Two rows of drawers in a cabinet leave an 8 mm slot between their fronts, through which one could look in. A short rail behind it closes the slot and gives the fronts something to shut against.
- It spans 230 mm between two uprights, its front flush with theirs.
- Its middle plane is level with the slot's middle. Each drawer front should overlap it by at least 3 mm.
- Runners of the upper row start 18 mm above that plane; 60 mm below it is free, down to the heads of the lower drawers' handle screws.
- 8 mm dowels stand 20 mm out of the uprights: on the left 20 and 60 mm behind the front edge, on the right 36 and 76 mm.
- A drawer pushed shut may press on it with 50 N.
- One for each pair of drawers, left and right: 4,000 a year.

Overlap sets the least thickness: 8 + 2 × 3 = 14 mm. A 16 mm board gives 4 mm behind each front and stays 10 mm below the upper runners.

The rail is faced MDF, 230 × 96 × 16 mm, with two dowel holes in each end, 21.5 mm deep. The dowels carry the 50 N push, and two at each end keep the rail from turning.

The depth of 96 mm makes the drilling symmetric: the right end's rear hole is 20 mm from the back edge, as the left end's front hole is from the front edge. Turned half round on the flat, the rail fits again, so either long edge may face forward. Upside down it doesn't fit: the holes at each end are then 16 mm off their dowels, in opposite directions. Pushed onto the first upright that way, it stands 16 mm out of line with the front edge and must be turned over. It could run to the back of the cabinet, but nothing would rest on the rest of it.

CAD program (CadQuery, mm):

```python
"""Cross rail."""

import cadquery as cq

T = 16
BAY = 476
CELL, CROSS_D = (BAY - T) / 2, 96  # a drawer's opening
DOWEL_EDGE = (8, 21.5)
CROSS_DOWELS_Y = {1: (20, 60), -1: (36, 76)}

rail = cq.Workplane("XY").box(CELL, CROSS_D, T, centered=(True, False, True))
for face in (1, -1):
    dowels = (
        cq.Workplane("YZ", origin=(-face * CELL / 2, 0, 0))
        .pushPoints([(y, 0) for y in CROSS_DOWELS_Y[face]])
        .circle(DOWEL_EDGE[0] / 2)
        .extrude(face * DOWEL_EDGE[1])
    )
    rail = rail.cut(dowels)

result = rail
```
